Pupils see the status lights of a small teaching quadcopter through this cover, which protects the circuit board, goes on and off by hand and should let go in a crash rather than break. Measured from the centre of the frame's top face, nose +y, the board's edges are at x = ±12.2 with its underside at z = -1.8, free to grip at y = 9; the frame's rails have outer faces at x = ±14, with notches 4.4 mm wide and 0.5 mm deep at y = -10, upper edge at z = -3. Sockets rise to z = 2.1, and plugs must pass at front and rear (x = ±8.5) and right (y = -2.9), as must an accessory's lead at the left (y = 0), a 15 mm board tongue at the rear and two 1.6 mm power leads at the right, y = 2.3 and 5.1. The propellers come within 23 mm of the centre; 300 are needed a year.

The lights have to show through, so the cap is natural PETG, printed with its roof on the bed and hooks up. Crossed beads in the roof spread the light.

That direction makes the hooks bend across their layers, where a print is weakest. I let the roof do the springing instead: it is 1.0 mm thick and bends along its layers, while the walls are 1.2 mm. The barbs catch only 0.3 mm, and their faces slope, so the cap pulls off by hand or in a crash. The front pair catches under the board, the rear pair in the rails' notches.

At 5.2 mm high, the cap leaves 2.1 mm between sockets and roof. The rear opening is 23.2 mm wide and 3.8 mm high, for the plugs and the tongue. Front and side windows are 2.4 mm high, and a 5.6 mm notch lets out the power leads. Between the front windows the wall stands on the frame and supports the roof.

CAD program (CadQuery, mm):

```python
"""Cap."""

import math
import cadquery as cq

FRAME_H = 20
BAY_X = 11.6
RAIL_X = 14
BOARD_W = 24.4
BOARD_Z = FRAME_H - 1.8
POWER_HOLES = ((8.3, 5.1), (8.3, 2.3))
ACCESSORY_SOCKETS = [(-5.8, 0, -90), (11.3, -2.9, 90), (-5.9, -19.5, -90), (5.9, -19.5, 90)]
CAP_H, CAP_WALL, CAP_CHAMFER = 5.2, 1.2, 2.4
CAP_ROOF = 1  # the roof is the hooks' spring, and bends along its layers
CAP_FRONT_X, CAP_REAR_X, CAP_CORNER_Y, CAP_PEAK_Y = 13.6, 15.3, 12.6, 17.2
CAP_OPENING_H, CAP_OPENING_R, CAP_NOTCH_W = 3.8, 0.6, 5.6  # at the rear, and for the power leads
CAP_WINDOW_H = 2.4  # over the front and side plugs
CAP_NOSE_X = 5.2  # between the front plugs the wall stands on the frame
HOOK_W, HOOK_BARB = 4, 0.3
FRONT_HOOK_T, REAR_HOOK_T = 1.2, 1
FRONT_HOOK_Y, REAR_HOOK_Y, REAR_HOOK_Z = 9, -10, FRAME_H - 3
ON_BASE = (True, True, False)


def both_sides(points):
    """A closed outline from its right half."""
    return [*points, *((-x, y) for x, y in reversed(points) if x), points[0]]


def cap_plan(height, inset, narrower=0):
    """The cap's six-sided outline, smaller all round by inset, its sides drawn in further by narrower."""
    corner = CAP_CORNER_Y - inset + 0.3 * (inset + narrower)
    plan = (
        cq.Sketch()
        .polygon(both_sides([(0, inset - CAP_PEAK_Y), (CAP_REAR_X - inset - narrower, -corner), (CAP_FRONT_X - inset - narrower, corner), (0, CAP_PEAK_Y - inset)]))
        .vertices("not (>Y or <Y)")
        .fillet(2 - inset)
        .reset()
        .vertices(">Y or <Y")
        .fillet(12 - inset)
        .reset()
    )
    return plan.moved(cq.Location(cq.Vector(0, 0, height)))


def cap_body(inset, height):
    knee = CAP_H - CAP_CHAMFER - 0.4 * inset
    return (
        cq.Workplane("XY")
        .placeSketch(cap_plan(0, inset), cap_plan(knee, inset), cap_plan(height, inset, height - knee))
        .loft(ruled=True)
    )


def hook(y, back, thickness, edge, catch):
    """A pair of springy hooks under the cap's sides. Their catches slope, so the cap comes off in a crash"""
    inner, tip = back - thickness, edge - HOOK_BARB
    return (
        cq.Workplane("XZ", origin=(0, y, 0))
        .polyline([(back, 0.5), (inner, 0.5), (inner, catch + inner - edge), (tip, catch - HOOK_BARB), (tip, catch - HOOK_BARB - 0.3),
                   (edge + 0.3, catch - 1.8), (back, catch - 1.8)])
        .close()
        .extrude(HOOK_W / 2, both=True)
        .mirror("YZ", union=True)
    )


def make_cap():
    lead_y = sum(y for _, y in POWER_HOLES) / 2
    cap = cap_body(0, CAP_H).cut(cap_body(CAP_WALL, CAP_H - CAP_ROOF))
    # Openings for the rear plugs with the board's tongue, the front plugs, the side sockets' leads and the power leads
    rear = (
        cq.Workplane("XZ")
        .rect(2 * BAY_X, 2 * CAP_OPENING_H)
        .extrude(2 * CAP_PEAK_Y)
        .edges("|Y")
        .fillet(CAP_OPENING_R)
    )
    front = (
        cq.Workplane("XZ")
        .rarray(BAY_X + CAP_NOSE_X, 1, 2, 1)
        .rect(BAY_X - CAP_NOSE_X, 2 * CAP_WINDOW_H)
        .extrude(-2 * CAP_PEAK_Y)
        .edges("|Y")
        .fillet(CAP_OPENING_R)
    )
    sides = (
        cq.Workplane("XY")
        .pushPoints([(math.copysign(CAP_FRONT_X, x), y) for x, y, _ in ACCESSORY_SOCKETS[:2]])
        .box(4, 7.4, CAP_WINDOW_H, centered=ON_BASE)
    )
    leads = (
        cq.Workplane("XY")
        .box(6, CAP_NOTCH_W, CAP_OPENING_H, centered=ON_BASE)
        .translate((CAP_FRONT_X, lead_y - 0.2, 0))
    )
    return (
        cap.cut(rear)
        .cut(front)
        .cut(sides)
        .cut(leads)
        .union(hook(FRONT_HOOK_Y, CAP_FRONT_X + 0.1, FRONT_HOOK_T, BOARD_W / 2, BOARD_Z - FRAME_H))
        .union(hook(REAR_HOOK_Y, RAIL_X + 0.1 + REAR_HOOK_T, REAR_HOOK_T, RAIL_X, REAR_HOOK_Z - FRAME_H))
    )


result = make_cap()
```
